Welding dust must stay out of a toothed-belt chamber in a robot's elbow. The chamber is closed by a flat aluminium plate, and this seal goes between them.

The chamber's opening is the outline round two circles, of 56 mm and 35 mm radius, with centres 98.7 mm apart. A ledge runs round the opening. It is 8.5 mm wide, with a wall on its outside, but widens to 14 mm or more round the smaller circle. The ledge is left as cast, and lies 3.5 mm behind the closed plate. The plate has a 96 mm hole on the larger circle's centre and a 66 mm hole on the smaller one's. Between the circles, its edge comes within 5.5 mm of the opening on both sides.

Nothing moves against the seal and there is no pressure, only dust and splashes to IP54. It is fitted on an upright face, so it has to stay put while the plate goes on. It is renewed whenever the belt is changed. We need 400 a year, plus spares.

A rough cast ledge and a light plate call for a soft seal that takes up uneven height. Closed-cell foam does this at low force and doesn't soak up water. The sheet is 5 mm thick and is squeezed to 3.5 mm, or 30%, which leaves some squeeze where the casting is low.

The ring follows the opening at an even width of 7 mm. Its inner edge lies 0.5 mm outside the opening, so no foam hangs towards the belt. Its outer edge stays at least 1 mm inside the ledge's wall, which gives the foam room to spread. Both plate holes fall inside the ring. Where the plate's edge comes closest to the opening, it leaves 2 mm of the foam bare and squeezes the other 5 mm, which is enough against dust and splashes.

An adhesive back holds it while the plate is lifted on. No screw holes are needed. The ring is 205 × 127 mm over all, cut in one piece so that there is no joint to leak. A steel-rule die costs little and suits a few hundred a year.

The model, in CadQuery:

```python
"""J4 belt gasket, flat on z = 0. The larger circle's centre is at (0, 200), the smaller one's at (0, 101.3)."""

import math
import cadquery as cq


def polar(radius, angle, about=(0, 0)):
    return about[0] + radius * math.cos(math.radians(angle)), about[1] + radius * math.sin(math.radians(angle))


ELBOW_UP = 200
J4_AT = (0, ELBOW_UP)
BELT_PITCH = 5
J4_BELT = (36, 56, 430)  # small and large pulley's teeth, length


def pitch_radius(teeth):
    return teeth * BELT_PITCH / (2 * math.pi)


def belt_span(belt):
    """Distance between the pulleys."""
    small, large, length = belt
    rise, span = pitch_radius(large) - pitch_radius(small), length / 2
    for _ in range(20):
        slant = math.asin(rise / span)
        span = (length - BELT_PITCH * (small + large) / 2 - 2 * rise * slant) / (2 * math.cos(slant))
    return span


J4_MOTOR_AT = (0, ELBOW_UP - belt_span(J4_BELT))
BELT_WINDOW = [(*J4_MOTOR_AT, 35), (*J4_AT, 56)]  # in the wall that closes the J4 belt's room
BELT_SEAL = (0.5, 7.5)
FOAM = 5


def belt_outline(circles, grow=0):
    """The outline that runs anticlockwise round two circles (u, v, radius), one above the other, grown all round."""
    (*low, r), (*high, s) = circles
    normal = -math.degrees(math.asin((s - r) / (high[1] - low[1])))
    r, s = r + grow, s + grow
    return (
        cq.Workplane("XY")
        .moveTo(*polar(r, normal, low))
        .lineTo(*polar(s, normal, high))
        .threePointArc(polar(s, 90, high), polar(s, 180 - normal, high))
        .lineTo(*polar(r, 180 - normal, low))
        .threePointArc(polar(r, -90, low), polar(r, normal, low))
        .close()
    )


opening, outline = (belt_outline(BELT_WINDOW, grow) for grow in BELT_SEAL)

result = outline.extrude(FOAM).cut(opening.extrude(FOAM))
```
